Small utility scissors use two of this part, the second turned over about the long axis. It cuts, and carries the squeeze from the handle. Datum: pivot centre on the sliding face; x toward the hand, y toward the cutting side, z outward.

- At least 35 mm of edge, for stems, card and poultry joints.
- One pivot pin joins the pair: its 5.08 mm knurl is pressed into one blade, and the other turns on its plain 4.9 mm length. Each blade is 2.1 mm thick there.
- A 12 mm disc spring's rim presses on the outer face round the pin.
- The soft handle's bar is 10 mm wide and 8 to 9 thick, centred on z = 0 and on y = 9.5 at x = 56, 9 at x = 71 and 6.5 at x = 94. It needs about 2 mm of cover.
- Shut, the pair stops steel on steel.
- Hand load 147 N at x = 94, with the cut anywhere from 15 mm out to the tip.
- Often wet. 400,000 a year.

The blade must hold an edge, stay free of rust and take 147 N at a long lever, so it is stainless 420, hardened. At 400,000 a year a progressive die pays: 2.5 mm strip is pierced, cranked and parted, then hardened and ground.

The neck of the shank is 6.8 mm wide: 147 × 69 mm / 19.3 mm³ = 525 MPa, well under a yield of about 1,400.

The 10-degree crank centres the shank on z = 0. The handle's bar lies there, and the heel at y = 0 can meet its twin edge to edge.

The pivot hole is 5 mm, a press fit on the knurl and a running fit on the plain length. Its chamfer on the outer face leads the knurl in.

A 17-degree facet thins the blade to 0.6 mm, and a 55-degree one forms the edge. Both run out on R 10 before they reach the spring's seat.

Two flat blades don't press together where their edges cross, so card and stems fold between them. The inner face therefore has a hollow of R 7000 from the pivot to the tip, which sets the free tip 52.5² / (2 × 7000) = 0.2 mm toward the other blade. The facets are tilted to follow it. The blade is drawn free; shut, the pair springs flat. The program draws the hollow in flats 10 mm long, within 0.002 mm of the arc; it is ground as one curve.

The tang is about 5.5 mm wide along the bar. A notch at the root, a hook at the end and a 3 mm hole hold the plastic.

The part in FreeCAD (millimetres):

```python
"""Blade."""

from math import cos, radians, sin, tan
import FreeCAD as App
import Part
from FreeCAD import Vector

FAR = 100  # length of cutters that run past a piece
STRIP = 2.5
OUTER_STOCK, INNER_STOCK = 0.1, 0.3  # ground off the faces at the pivot; the inner face's lengthwise hollow leaves 0.2 of its stock on at the tip
BLADE_T = STRIP - OUTER_STOCK - INNER_STOCK
PIVOT_D = 5  # pierced and shaved in the die
MOUTH_D, MOUTH_ANGLE = 5.7, 80  # the hole's coined chamfer on the outer face, which leads the rivet's knurl in
TIP_X, TIP_R = -52.5, 1.1
EDGE_Y, EDGE_ANGLE = 6.8, 5.9  # in the blank, the edge and the outer side of the shank are one line
EDGE_STOCK = 0.3  # the edge is ground back so far, past the sheared and tumbled rim
HEEL_X = (29.5, 34.2)  # the heels meet on y = 0 and stop the stroke
CORNER_R = STRIP / 2
WIDE_FACET, CUTTING_FACET = (17, 0.6), (55, 0)
RUN_OUT_X, RUN_OUT_R = -13, 10  # each facet is one plunge of a wide, straight wheel, and runs out on the radius dressed on its side
BOW_R = 7000  # the inner face's hollow, from the pivot to the tip: sets the free tip 0.2 toward the other blade, so that the edges press where they cross
CRANK_X, CRANK_ANGLE, CRANK_R = 18, 10, 5  # brings heels and loops into one plane
CRANK_DROP = STRIP / 2 - INNER_STOCK
GROUND_X, GROUND_R = 17, 5  # end of the ground inner face, which runs out into the crank on the radius dressed on the wheel's side


def on_edge(x, ground=0):
    """A point of the blank's straight side, or of the edge that is ground into it."""
    return x, EDGE_Y - ground + x * tan(radians(EDGE_ANGLE))


BACK = [(TIP_X, -1.1, TIP_R), (-44, -3, 50), (2.7, -7, CORNER_R)]
SHANK = [(15.5, 0.4, 40), (27.3, 3.1, 4), (HEEL_X[0], 0, CORNER_R), (HEEL_X[1], 0, CORNER_R)]
TANG_INNER = [(HEEL_X[1], 2.7, CORNER_R), (38, 3.5, 1.5), (40.5, 6.5, 2), (44, 5, 1.5), (54, 7, 40), (72, 6.2, 100), (96.5, 3.8, 2)]
TANG_OUTER = [(97, 9, 2), (91, 9.7, 1.5), (88, 8.2, 2), (85, 10.3, 1.5), (72, 11.7, 100),
              (54, 12.4, 60), (46, 12.2, 10), (39, 13.8, 10), (*on_edge(30), 10)]
OUTLINE = [*BACK, *SHANK, *TANG_INNER, *TANG_OUTER, (*on_edge(TIP_X), TIP_R)]
ANCHOR, ANCHOR_D = (35.5, 7.5), 3  # hole through which the plastic ties its two skins together

X, Y, Z = Vector(1, 0, 0), Vector(0, 1, 0), Vector(0, 0, 1)


def rounded_polygon(up, corners):
    """A closed outline through corners (x, y, radius); radius 0 leaves a corner sharp."""
    points = [X * x + up * y for x, y, _ in corners]
    arcs = []
    for i, corner in enumerate(points):
        r = corners[i][2]
        back = (points[i - 1] - corner).normalize()
        ahead = (points[(i + 1) % len(points)] - corner).normalize()
        half = back.getAngle(ahead) / 2
        arcs.append((
            r,
            corner + back * (r / tan(half)),
            corner + (back + ahead).normalize() * (r / sin(half) - r),
            corner + ahead * (r / tan(half)),
        ))

    edges = []
    for i, (r, start, middle, end) in enumerate(arcs):
        edges.append(Part.LineSegment(arcs[i - 1][3], start).toShape())
        if r > 0:
            edges.append(Part.Arc(start, middle, end).toShape())
    return Part.Face(Part.Wire(edges))


def extrude_both(face, reach):
    """The face extruded by the vector reach to each side."""
    return face.translated(reach * -1).extrude(reach * 2)


def wheel(plane, x, y, r):
    """A grinding wheel's profile, centred on (x, y) of the plane and run past the piece."""
    half = FAR / 2
    profile = rounded_polygon(Y, [(x - half, y - half, r), (x + half, y - half, r),
                                  (x + half, y + half, r), (x - half, y + half, r)])
    profile.Placement = plane
    return extrude_both(profile, plane.Rotation.multVec(Z * FAR))


def make_blade():
    # the blank from above
    blade = extrude_both(rounded_polygon(Y, OUTLINE), Z * STRIP)
    blade = blade.cut(Part.makeCylinder(ANCHOR_D / 2, 2 * STRIP, Vector(*ANCHOR, -STRIP)))

    # the strip from the side, with its crank
    run, lag = CRANK_DROP / tan(radians(CRANK_ANGLE)), STRIP * tan(radians(CRANK_ANGLE / 2))
    under = [(TIP_X - 1, -INNER_STOCK, 0), (CRANK_X, -INNER_STOCK, CRANK_R),
             (CRANK_X + run, -STRIP / 2, CRANK_R + STRIP), (FAR, -STRIP / 2, 0)]
    over = [(x + lag, z + STRIP, r) for (x, z, _), r in zip(under, (0, CRANK_R + STRIP, CRANK_R, 0))]
    blade = blade.common(extrude_both(rounded_polygon(Z, under + over[::-1]), Y * FAR))

    # ground outer and inner face
    blade = blade.cut(Part.makeBox(2 * FAR, 2 * FAR, FAR, Vector(-FAR, -FAR, BLADE_T)))
    hollow = [(x, -x**2 / (2 * BOW_R), 0) for x in range(0, -FAR, -10)]  # flats 10 long, within 0.002 of the arc
    ground = [(GROUND_X + GROUND_R, -FAR, 0), (GROUND_X + GROUND_R, 0, GROUND_R), *hollow, (hollow[-1][0], -FAR, 0)]
    blade = blade.cut(extrude_both(rounded_polygon(Z, ground), Y * FAR))

    # the pivot hole and its chamfer
    blade = blade.cut(Part.makeCylinder(PIVOT_D / 2, 2 * STRIP, Vector(0, 0, -STRIP)))
    mouth_depth = MOUTH_D / 2 / tan(radians(MOUTH_ANGLE / 2))
    blade = blade.cut(Part.makeCone(MOUTH_D / 2, 0, mouth_depth, Vector(0, 0, BLADE_T), Vector(0, 0, -1)))

    # both facets: the wheel's profile, taken across the blade up the facet's slope
    turn = radians(EDGE_ANGLE)
    along = Vector(cos(turn), sin(turn), -(TIP_X + RUN_OUT_X) / (2 * BOW_R))  # tilted to follow the hollow
    for angle, land in (WIDE_FACET, CUTTING_FACET):
        rise = radians(angle)
        slope = Vector(cos(rise) * sin(turn), -cos(rise) * cos(turn), sin(rise))
        plane = App.Placement(
            Vector(*on_edge(RUN_OUT_X, EDGE_STOCK), land),
            App.Rotation(along, slope.cross(along), slope, "ZXY"),
        )
        blade = blade.cut(wheel(plane, RUN_OUT_R - FAR / 2, FAR / 2, RUN_OUT_R))
    return blade


result = make_blade()
Part.show(result)
```
